A drone's camera frame hangs from a horizontal 25 mm tube by a vertical 25 mm tube, whose upper end is 14 mm below the horizontal tube's axis. Two halves, parted by 1 mm in the plane of both tubes, join them; this is the half under the screw heads. Measured from where the axes cross, the other half has M3 threads 16 mm to each side at heights +16, −16 and −48 mm, and an M3 bolt crosses both halves and the vertical tube at −32 mm. For balance the joint slides 40 mm along the horizontal tube, in a free length of 99 mm. A 3 g landing puts 35 N m on it in the plane of the tubes. We need 150 a year.

The moment has to pass from one tube to the other without the grip slackening, so I choose aluminium 6061-T6, milled from bar in two set-ups; plastic would creep under its screws.

The body is 40 mm wide, so with 40 mm of slide it uses 80 of the 99 mm. It is 72 mm tall and 14 mm thick, with two crossing half bores of 25 mm. The vertical tube sits 38 mm deep. Taking the pressure as a couple about 25 mm apart, 35 N m gives 1.4 kN on the tube wall, spread over its width.

Six clearance holes take the clamping screws. The seventh, at −32 mm, is for the cross bolt, so the vertical tube can't drop out or turn in its bore even if the clamp loosens. Between the screws the edges are scalloped to 14.5 mm from the tube axes, which saves weight and leaves a 2 mm land beside each bore.

CAD program (OpenSCAD, mm):

```openscad
// Tee clamp.

$fn = 96;

TUBE_D = 25;
M3_CLEAR = 3.4;
CLAMP_BOLT = 16;
CLAMP_SLIT = 1;
TEE_DROP = 48;
TEE_T = 14;
TEE_LUG = 4;
TEE_WAIST = 14.5;
TEE_SCALLOP = 12;
TEE_CROSS_BOLT = [0, -(CLAMP_BOLT + TEE_DROP) / 2];
TEE_BOLTS = [for (s = [-1, 1], y = [CLAMP_BOLT, -CLAMP_BOLT, -TEE_DROP]) [s * CLAMP_BOLT, y]];

top = CLAMP_BOLT + TEE_LUG;
low = -TEE_DROP - TEE_LUG;
eps = 0.01;

module circles(points, d) {
    for (p = points)
        translate(p) circle(d = d);
}

module panel(w, h, radius) {
    offset(r = radius)
        square([w - 2 * radius, h - 2 * radius], center = true);
}

module profile() {
    scallop = TEE_WAIST + TEE_SCALLOP;
    difference() {
        translate([0, (top + low) / 2])
            panel(2 * top, top - low, TEE_LUG);
        circles([
            [0, scallop],
            for (s = [-1, 1]) [s * scallop, -(CLAMP_BOLT + TEE_DROP) / 2]
        ], 2 * TEE_SCALLOP);
        circles(TEE_BOLTS, M3_CLEAR);
        circles([TEE_CROSS_BOLT], M3_CLEAR);
    }
}

difference() {
    translate([0, 0, CLAMP_SLIT / 2])
        linear_extrude(TEE_T) profile();

    // Cross tube, along x
    rotate([90, 0, 90])
        cylinder(d = TUBE_D, h = 2 * (top + eps), center = true);

    // Stem tube, along -y
    rotate([90, 0, 0])
        cylinder(d = TUBE_D, h = -low + eps);
}
```
